A sealed optical housing needs a removable holder for its window. The window is a glass disc, 8 mm across and 1 mm thick. A laser beam leaves and returns through the middle; keep at least 5 mm clear. Depths count from the housing's front face. The port is 19 mm across down to 2.5 mm, then 15.8 mm across down to 3.65 mm for an O-ring of 12 x 1.5 mm, then threaded M12 x 0.75 to 9 mm. Nothing may stand out in front of the face, and the holder is tightened from the front. The housing is anodised aluminium and has to keep out splashes in rooms from 15 to 30 °C; users wipe the glass with isopropanol. Build quantity is 200 a year.

The holder is a flanged, threaded plug turned from 6061, like the housing, so the two expand together.

The flange is 18.8 mm across and 2.5 mm thick. It lands on the seat's floor, flush with the face, and leaves the O-ring 1.15 mm of its 1.5, a squeeze of 23% that doesn't depend on how hard it is tightened. A thread relief as deep as the ring's room keeps the thread clear of the rubber. The plug ends at 7 mm, inside the port's thread.

With nothing allowed to protrude, it is turned by a pin spanner in six holes of 2.5 mm. They are 1.6 mm deep and leave 0.9 mm of flange, so they can't leak.

The opening is 6 mm, chamfered outside for wiping. The window is bonded from behind into an 8.2 mm bore against a ledge 2 mm back, where it is protected. The outside is anodised clear.

The part in FreeCAD (millimetres):

```python
"""Front insert."""

import math

import FreeCAD as App
import Part
from FreeCAD import Vector

SMALL_BREAK = 0.15
FRONT_D = 19
INSERT_GAP = 0.1
DOT_CIRCLE, DOT_D, DOT_COUNT, APERTURE, APERTURE_CHAMFER = 13, 2.5, 6, 6, 0.5
FLANGE_T, DOT_DEPTH, INSERT_THREAD, INSERT_PITCH, INSERT_L = 2.5, 1.6, 12, 0.75, 7
ORING_SEAT_DEPTH = 1.15
PANE_SEAT_D = 8.2
PANE_DEPTH = 2


def bore(d, depth, place):
    """A flat-bottomed hole down from the given place."""
    return Part.makeCylinder(d / 2, depth, place - Vector(0, 0, depth))


def half_section(*corners):
    """Radius and height of each corner of a turned piece."""
    points = [Vector(r, 0, z) for r, z in corners]
    return Part.Face(Part.makePolygon(points + points[:1]))


def thread_root(d, pitch):
    """Diameter of a male thread's relief and of its chamfered tip."""
    return d - 1.4 * pitch


def threaded_end(d, pitch, shoulder, tip, relief):
    """Corners from a shoulder through the relief and along a male thread to its tip."""
    way, root = (1 if tip > shoulder else -1), thread_root(d, pitch) / 2
    start = shoulder + way * relief
    return (root, shoulder), (root, start), (d / 2, start), (d / 2, tip - way * (d / 2 - root)), (root, tip)


def insert_section(seat_d):
    """Flange, relief and thread of an insert, whose face is z = 0."""
    r = seat_d / 2 - INSERT_GAP
    return half_section((0, 0), (r - SMALL_BREAK, 0), (r, -SMALL_BREAK), (r, -FLANGE_T),
                        *threaded_end(INSERT_THREAD, INSERT_PITCH, -FLANGE_T, -INSERT_L, ORING_SEAT_DEPTH), (0, -INSERT_L))


front_insert = insert_section(FRONT_D).revolve(Vector(0, 0, 0), Vector(0, 0, 1), 360)

for i in range(DOT_COUNT):
    angle = 2 * math.pi * i / DOT_COUNT
    place = Vector(DOT_CIRCLE / 2 * math.cos(angle), DOT_CIRCLE / 2 * math.sin(angle), 0)
    front_insert = front_insert.cut(bore(DOT_D, DOT_DEPTH, place))

front_insert = front_insert.cut(bore(APERTURE, INSERT_L, Vector(0, 0, 0)))
front_insert = front_insert.cut(Part.makeCone(APERTURE / 2, APERTURE / 2 + APERTURE_CHAMFER, APERTURE_CHAMFER,
                                              Vector(0, 0, -APERTURE_CHAMFER)))
front_insert = front_insert.cut(bore(PANE_SEAT_D, INSERT_L, Vector(0, 0, -PANE_DEPTH)))

result = front_insert.removeSplitter()
Part.show(result)
```
